We need the link between a microscope body and its 0.45 kg C-mount camera, which also holds the tube lens: a doublet of f 90, 30 across, 6 at the rim and bulging 1.5 downward. The body's flat top is the datum, with a 24 light hole on the axis. A clamp ring with a 44.4 bore holds the part down, over a recess 48.1 across whose roof must bear on it 3 above the datum; slackened, it must let the camera turn. The camera has a 25.4 × 0.794 thread, and its sensor lies 17.5 beyond its front face. 60 a year, indoors.

The lens fixes the length, since the sensor must lie 90 from it. The lens sits in a 30.1 bore against a shoulder 9.5 up, so its middle is at about 5.8 and its bulge stays 2 above the body. The shoulder is above the lens, so the lens is glued in at its rim; loose, it would drop on the body. With the camera's face at 78, the sensor is at 95.5, and 95.5 - 5.8 is 90 within what focusing takes up.

Everything is round on one axis, so it is turned from 6061 bar. A flange 48 across and 3 thick goes under the clamp ring, and the 44 barrel turns in its bore. The thread is 2.7 long beyond a 1.3 relief, so the camera screws fully home on the barrel's end. The bore is 26, and narrows to 20 at the camera. It is anodised, with the fits masked.

The part in CadQuery (millimetres):

```python
"""Camera tube."""

import cadquery as cq

PLAY = 0.1  # on the diameter, between the lens and its bore
EDGE = 0.5  # chamfer on turned edges
TUBE_LENS = (30, 6, 1.5)
LENS_SINK = 3.5
C_MOUNT_L, RELIEF = 4, (24.2, 1.3)
TUBE_D = 44
TUBE_L = 78
C_MOUNT = 25.4
TUBE_FLANGE = (48, 3)


def turned(profile):
    """Revolves corners (radius, z) about z."""
    return cq.Workplane("XZ").polyline(profile).close().revolve(360, (0, 0), (0, 1))


seat, depth, neck, mount = (TUBE_LENS[0] + PLAY) / 2, TUBE_LENS[1] + LENS_SINK, RELIEF[0] / 2, C_MOUNT / 2
rim, flange = TUBE_FLANGE[0] / 2, TUBE_FLANGE[1]

result = turned([
    (seat, 0), (rim, 0), (rim, flange), (TUBE_D / 2, flange), (TUBE_D / 2, TUBE_L),
    (neck, TUBE_L), (neck, TUBE_L + RELIEF[1]), (mount, TUBE_L + RELIEF[1]),
    (mount, TUBE_L + C_MOUNT_L - EDGE), (mount - EDGE, TUBE_L + C_MOUNT_L),
    (10, TUBE_L + C_MOUNT_L), (10, TUBE_L - 6), (13, TUBE_L - 6), (13, depth), (seat, depth),
])
```
